Please design the piece that closes each end of an overhead runway and stops the travelling bridge. We need 600 a year.

The runway is an aluminium section 80 mm wide and 115 mm high. Take its underside and centreline as datum. It has M8 threads 30 mm either side of centre, at heights of 54.5 and 104 mm. Plastic finger guards project 2 mm below the underside.

A rubber buffer with an M8 stud sits on the centreline at 26 mm. It stops 23 J in about 30 mm, so expect a 1.5 kN peak pushing your part off the rail. One end in four also takes an M20 × 1.5 cable gland on the centreline at 55.5 mm, and an M5 earth screw 26 mm to one side at 36 mm. That runway carries 400 V conductors at the gland's height. At its other end they stop 14 mm short of your part, and only 2 mm short when hot. The booth is dusty with paint mist.

The buffer sits below all four screws, so this is a plate in bending. The lever from buffer to lower screws is 28.5 mm, which gives 1,500 × 28.5 = 43 N m. At that height two 9 mm screw holes and the gland hole leave 46 mm of an 84 mm width. In 6 mm S235 the stress is 43,000/(46 × 6²/6) = 155 MPa. A 5 mm plate would reach 223 MPa, too close to yield.

The plate is laser-cut, then tapped for buffer, gland and earth screw, and powder-coated. The threads are masked, and so are a 12 mm spot round the earth screw on the inner face and a 15 mm spot round each M8 screw hole on the outer face. The rail is earthed through these places, and paint would insulate them. All four ends get every hole, so there is one part to stock and it fits anywhere. Three ends in four take no gland, and an open 20 mm hole there would let in paint mist and, at the far end of the live runway, a finger to the 400 V conductors. So each of these holes is closed with an M20 × 1.5 plastic blanking plug, 450 a year, which is fitted before the power goes on. Its thread is no longer than the plate's 6 mm, so that it stays clear of the conductors when they grow. The outline overlaps the rail by 2 mm at the sides and 1 mm on top. It reaches 3 mm below, which covers the ends of the finger guards. Its corners have a 4 mm radius.

CAD program (build123d, mm):

```python
"""End cap."""

import math
from build123d import *

RAIL_W = 80
RAIL_H = 115
PORT_Y = 30
PORT_ZS = (54.5, 104)
CAP_T = 6
BUFFER_Z = 26
FEED_Z = 55.5
FEED_HOLE = 20  # M20x1.5, for the gland or a blanking plug with no more thread than CAP_T
RAIL_EARTH = (26, 36)  # earth screw inside a live rail's end
BOTH = (-1, 1)
CUT = Mode.SUBTRACT


def outline(points):
    """A face through corners (x, y) or (x, y, radius)."""
    if sum(a[0] * b[1] - a[1] * b[0] for a, b in zip(points, points[1:] + points[:1])) < 0:
        points = points[::-1]
    corners = []
    for before, here, after in zip(points[-1:] + points[:-1], points, points[1:] + points[:1]):
        corner = Vector(here[:2])
        back, on = (Vector(before[:2]) - corner).normalized(), (Vector(after[:2]) - corner).normalized()
        radius, half = here[2] if len(here) > 2 else 0, math.radians(back.get_angle(on)) / 2
        reach = radius / math.tan(half)
        corners.append((corner + back * reach, corner + (back + on).normalized() * (radius / math.sin(half) - radius), corner + on * reach) if radius else (corner,))
    edges = []
    for this, following in zip(corners, corners[1:] + corners[:1]):
        if len(this) == 3:
            edges.append(Edge.make_three_point_arc(*this))
        if (following[0] - this[-1]).length > 1e-6:
            edges.append(Edge.make_line(this[-1], following[0]))
    return Face(Wire(edges))


def mirrored(points):
    """A half outline, closed by its image in x = 0."""
    return points + [(-p[0], *p[1:]) for p in points[::-1] if p[0]]


with BuildPart() as part:
    with BuildSketch(Plane.YZ):
        add(outline(mirrored([(RAIL_W / 2 + 2, -3, 4), (RAIL_W / 2 + 2, RAIL_H + 1, 4)])))
        with Locations([(s * PORT_Y, z) for s in BOTH for z in PORT_ZS]):
            Circle(4.5, mode=CUT)
        with Locations((0, FEED_Z)):
            Circle(FEED_HOLE / 2, mode=CUT)
        with Locations((0, BUFFER_Z)):
            Circle(4, mode=CUT)
        with Locations(RAIL_EARTH):
            Circle(2.5, mode=CUT)
    extrude(amount=CAP_T)

result = part.part
```
